- The handle by which a drone's hook lifts a card box. It must spread the pull, since card tears under a point load.
- Datum: centre of the lid's top face, z up.
- Lid: 1.5 mm card. The box under it is 195 × 271 mm inside; its side walls at x ±98 carry the weight.
- Hook: an 18 mm wide jaw takes a 3 mm cross pin at z 31.5. The hook's legs leave 31 mm between them, and its shoulders are at z 39.
- When stowed, four rests press down on the lid, 4 N each, at x ±57, 27 mm wide, from y 18 to 66 on either side.
- Nothing may hang more than 20 mm below the lid's top.
- Pull: 25 N, jerks to 125 N.
- 25 a year.

A plate under the lid turns the pull into pressure along the walls. It is 193 mm long, 50 mm wide and 1.6 mm thick, just short of the walls. Two cross arms, 27 × 132 mm, back the lid where the rests press.

A plate that thin needs ribs. The long one is 5 mm wide and 14 mm deep in the middle, where bending is greatest, and thins to 4 mm at the ends. At 125 N the middle sees 62.5 × 83.5 = 5,200 N mm on a section modulus of about 307 mm³: 17 MPa. The lowest point is 17.1 mm under the lid's top.

Two bars, 3 × 8 mm, rise through the card at x ±13, clear of both jaw and hook legs. They have 3.3 mm holes for the hook's pin, and for a second pin that lies on the lid and traps the card against the plate.

Ribs on both axes and upright bars suit powder printing in PA12: no supports, no tool.

The part in FreeCAD (millimetres):

```python
"""Bail. Its ribbed plate lies under the lid, whose top is at z = 0; it reaches to the box's walls and under the four rests."""

import FreeCAD as App
import Part
from FreeCAD import Vector

BOTH = (-1, 1)
PRINT_PLAY = 0.3  # in sintered seats
STRAP_X = 57
REST_W = 27
REST_SPAN = (18, 66)
JAW_Z = 217
JAW_DROP = 11.5
PIN_D = 3
BAIL_X = 13
BAIL_BAR = (3, 8)
PIN_SEAT = PIN_D + PRINT_PLAY
BAIL_PLATE = (193, 50, 1.6)
BAIL_RIB = (5, 14)
LID_Z = 174
CARD_T = 1.5


def outline(points):
    """A face of a polygon."""
    return Part.Face(Part.makePolygon([*points, points[0]]))


def block(xs, ys, zs, radius):
    (x0, x1), (y0, y1), (z0, z1) = xs, ys, zs
    box = Part.makeBox(x1 - x0, y1 - y0, z1 - z0, Vector(x0, y0, z0))
    upright = [e for e in box.Edges if abs(e.Vertexes[0].Z - e.Vertexes[1].Z) > 0.01]
    return box.makeFillet(radius, upright)


def about(size, middle=0):
    return middle - size / 2, middle + size / 2


def bar(x, thick, width, z0, z1):
    """An upright bar with a round top about z1."""
    r = width / 2
    a, b = Vector(x - thick / 2, -r, z0), Vector(x - thick / 2, r, z0)
    c, d = Vector(x - thick / 2, r, z1), Vector(x - thick / 2, -r, z1)
    top = Vector(x - thick / 2, 0, z1 + r)
    wire = Part.Wire([
        Part.LineSegment(a, b).toShape(),
        Part.LineSegment(b, c).toShape(),
        Part.Arc(c, top, d).toShape(),
        Part.LineSegment(d, a).toShape(),
    ])
    return Part.Face(wire).extrude(Vector(thick, 0, 0))


BAIL_PINS = (PIN_D / 2, JAW_Z - JAW_DROP - LID_Z)

(length, width, t), (rib, depth), reach = BAIL_PLATE, BAIL_RIB, REST_SPAN[1]
under = -CARD_T - t

bail = block(about(length), about(width), (under, -CARD_T), 6)
profile = [(-length / 2, under), (-length / 2, under - 4), (-STRAP_X / 2, under - depth), (STRAP_X / 2, under - depth), (length / 2, under - 4), (length / 2, under)]
parts = [outline([Vector(x, -rib / 2, z) for x, z in profile]).extrude(Vector(0, rib, 0))]
for s in BOTH:
    parts.append(block(about(REST_W, s * STRAP_X), (-reach, reach), (under, -CARD_T), 6))
    profile = [(-reach, under), (-reach, under - 2), (0, under - 8), (reach, under - 2), (reach, under)]
    parts.append(outline([Vector(s * STRAP_X - 1.25, y, z) for y, z in profile]).extrude(Vector(2.5, 0, 0)))
    parts.append(bar(s * BAIL_X, *BAIL_BAR, -CARD_T, BAIL_PINS[1]))
bail = bail.multiFuse(parts).removeSplitter()
for z in BAIL_PINS:
    bail = bail.cut(Part.makeCylinder(PIN_SEAT / 2, 40, Vector(-20, 0, z), Vector(1, 0, 0)))

result = bail
Part.show(result)
```
